- Axle of a small rope carriage that an air cylinder draws along inside a channel 92 mm wide.
- Measured from the channel's middle: the pulling eye, 15 mm thick, takes the centre. On each side follow two sheave bearings of 15 mm bore, centred at 13 and 22 mm, then a plastic slide shoe from 27.5 to 45.2 mm.
- The shoes, not the axle, may touch the channel.
- Each of the four sheaves pulls with up to 737 N, all in one direction; the eye pulls back with 2,950 N.
- The bearings' inner rings stand still on it. Eye and shoes must stay put without adding width.
- 150 a year.

There is no width to spare for heads, rings or nuts, so the pin is a plain cylinder and its neighbours grip it. The diameter is 15 mm along the whole length, as the bearings ask. It is turned and then ground, so that the eye and both shoes can be pressed on while the bearings still slide over it.

At 90 mm long it stops 1 mm short of each channel wall and 0.2 mm inside the shoes' faces, so only plastic rubs. Chamfers of 0.8 mm lead it into the press fits.

It bends most at the face of the eye: 737 × (5.5 + 14.5) = 14,740 N mm. With a section modulus of 331 mm³ that is 45 MPa, which leaves 42CrMo4 a wide margin.

CAD program (build123d, mm):

```python
"""Carriage pin."""

import math
from build123d import *

arm_w = 100
arm_t = 4
arm_inside = arm_w / 2 - arm_t
sheave_pin_d = 15


def outline(*corners):
    """A face through corners (x, y). A third number rounds that corner, or chamfers it if negative."""
    spots, turns = [Vector(c[0], c[1]) for c in corners], []
    for k, corner in enumerate(corners):
        p, size = spots[k], corner[2] if len(corner) > 2 else 0
        a, b = (spots[k - 1] - p).normalized(), (spots[(k + 1) % len(spots)] - p).normalized()
        half_angle = math.radians(a.get_angle(b)) / 2
        back = size / math.tan(half_angle) if size > 0 else -size
        crown = p + (a + b).normalized() * (size / math.sin(half_angle) - size) if size > 0 else None
        turns.append((p + a * back, crown, p + b * back))
    edges = []
    for (start, crown, end), after in zip(turns, turns[1:] + turns[:1]):
        if crown:
            edges.append(Edge.make_three_point_arc(start, crown, end))
        elif (end - start).length > 1e-6:
            edges.append(Edge.make_line(start, end))
        if (after[0] - end).length > 1e-6:
            edges.append(Edge.make_line(end, after[0]))
    face = Face(Wire(edges))
    return face if face.normal_at().Z > 0 else -face


def half_section(*corners):
    """Corners (radius, z) of a piece that is turned about z."""
    return Plane.XZ * outline(*corners)


end = arm_inside - 1
with BuildPart() as pin:
    revolve(half_section((0, -end), (sheave_pin_d / 2, -end, -0.8), (sheave_pin_d / 2, end, -0.8), (0, end)), Axis.Z)

result = pin.part
```
